This cover encloses a pump's valve block, 38 mm across and 47 mm high, and carries the arm with the delivery tip; 4,000 a year. With heights from the bottle's rim and x, y from its axis, a collar turns below 6.5 mm and a flat cover lies at 49 mm; through the top pass two 15 mm glass cylinders with O-rings at x = ±9 mm and four 5 mm spacers at x = ±9, y = ±11.5 mm, through the front 8 mm spigots at 13 and 23.5 mm, and through the rear a 7.1 mm plug at 23.5 mm. A pressed plug in the block's right side, 8° forward at 23.5 mm, needs backing. The arm drops on in front, with ribs at x = ±10 mm from 41 to 29 mm and catches below 9.6 mm; its root bears from 7.5 mm up, and 7 N may press down 243 mm out.

It has many openings and hooks but doesn't touch the titrant, so I mould it in PP with 2 mm walls. Slides form the front and rear holes.

The front is flattened for the arm's root. Two hooked rails there reach round the arm's ribs. With 7 N at the tip, about 217 mm in front of the flat, the arm pulls on them with 7 x 217 / 27.5 = 55 N. The rails are open at the top, so the arm drops in, and two lugs with 0.6 mm of overhang catch it from above.

The top is 2 mm thick and fills the space from the block to the cover at 49 mm. Its 15.3 mm holes also keep the O-rings round. The spacers have 5.2 mm holes.

Four inner ribs centre the jacket on the block, with 0.05 mm of clearance at the top. One stands at 8° and backs the pressed plug. The lower edge is at 6.8 mm, 0.3 mm clear of the turning collar.

The part in build123d (millimetres):

```python
"""Jacket."""

from math import radians, tan
from build123d import *

WALL = 2
DRAFT = 0.6
PLAY = 0.2
CUT = Mode.SUBTRACT
JACKET_D = 51.5
JACKET_Z = (6.8, 49)
JACKET_FACE = 26.3
BLOCK_D = 38
BLOCK_H = JACKET_Z[1] - WALL
PUMP_X = 9
POCKET_D = 15.1
SIDES = (-1, 1)
PUMPS, INLETS, PORTS, OUTLETS = ([(k * x, y) for k in SIDES] for x, y in ((PUMP_X, 0), (4, 1.8), (6.8, 3), (9.5, -2.7)))
ANCHOR_Y = 11.5
SPACER_D = 5
PUMP_SCREWS = [(k * PUMP_X, j * ANCHOR_Y) for k in SIDES for j in SIDES]
FEED_Z = 23.5
RETURN_Z = 13
SPIGOT_D = 8
VENT_HOLE = 7.5
CATCH_X = 10.15
CATCH_Z = 9.6
CATCH = 0.6
ARM_Z = (7.5, 43)
ARM_ROOT = (13, -22)


def lean(height):
    """How far a drafted wall moves in over its height."""
    return abs(height) * tan(radians(DRAFT))


def turned(*profile, mode=Mode.ADD):
    """A feature revolved about z from (radius, z) corners."""
    add(Solid.revolve(Face(Wire.make_polygon([(r, 0, z) for r, z in profile])), 360, Axis.Z), mode=mode)


def round_(d, z0, z1, draft=0, mode=Mode.ADD):
    """A boss or hole, d across at z0; draft 1 narrows it toward z1, -1 widens it."""
    turned((0, z0), (d / 2, z0), (d / 2 - draft * lean(z1 - z0), z1), (0, z1), mode=mode)


def pad(w, h, z0, z1, draft=0, r=0, mode=Mode.ADD):
    """The same with a rectangle of corner radius r."""
    wide, narrow, more = (z0, z1, 0) if draft >= 0 else (z1, z0, -draft * lean(z1 - z0))
    face = Face.make_rect(w + 2 * more, h + 2 * more, Plane((0, 0, wide), (1, 0, 0), (0, 0, narrow - wide)))
    face = face.fillet_2d(r + more, face.vertices()) if r else face
    way = Vector(0, 0, narrow - wide)
    add(Solid.extrude_taper(face, way, abs(draft) * DRAFT) if draft else Solid.extrude(face, way), mode=mode)


def jacket_form(inset=0):
    """The jacket's outside, blended into a flat for the arm, or the room inside it."""
    with BuildPart() as form:
        for z in (JACKET_Z[0], JACKET_Z[1] - inset):
            less = inset + lean(z - JACKET_Z[0])
            with BuildSketch(Plane.XY.offset(z)) as outline:
                Circle(JACKET_D / 2 - less)
                Rectangle(2 * (ARM_ROOT[0] + 0.2 - less), JACKET_FACE - less, align=(Align.CENTER, Align.MAX))
                fillet(outline.vertices().group_by(Axis.Y)[1], 3 + less)
        loft(ruled=True)
    return form.part


FORWARD = Rot(X=90)

low, top = JACKET_Z
with BuildPart() as jacket:
    add(jacket_form())
    for k in SIDES:  # rails for the arm
        with Locations((k * 7.1, -JACKET_FACE - 1.6)):
            pad(2.4, 5.6, low, ARM_Z[1] - WALL, 1)
        with Locations((k * 8, -JACKET_FACE - 3.2)):
            pad(4.2, 2.4, low, ARM_Z[1] - WALL, 1)
    with BuildSketch(Plane.XZ.offset(JACKET_FACE - 1)):  # lugs for the arm's catches
        with Locations((CATCH_X, CATCH_Z)):
            Polygon((-2.5, 0), (0, 0), (CATCH, 0.6 * CATCH), (CATCH, 0.9), (-0.3, 2.8), (-2.5, 2.8), align=None)
        mirror(about=Plane.YZ)
    extrude(amount=3.2)
    add(jacket_form(WALL), mode=CUT)
    with PolarLocations(BLOCK_D / 2 + 2.65, 4, -8, 196, endpoint=True):  # ribs centre it on the block; the first, at -8°, backs the pressed plug
        pad(5.2, 1.7, BLOCK_H, low + 2, 1)
    with Locations(PUMPS):
        round_(POCKET_D + PLAY, BLOCK_H, top, mode=CUT)
    with Locations(PUMP_SCREWS):
        round_(SPACER_D + PLAY, BLOCK_H, top, mode=CUT)
    with Locations(Pos(Z=FEED_Z) * FORWARD, Pos(Z=RETURN_Z) * FORWARD):
        round_(SPIGOT_D + 2 * PLAY, 0, JACKET_D, mode=CUT)
    with Locations(Pos(Z=FEED_Z) * FORWARD):
        round_(VENT_HOLE, 0, -JACKET_D, mode=CUT)

result = jacket.part
```
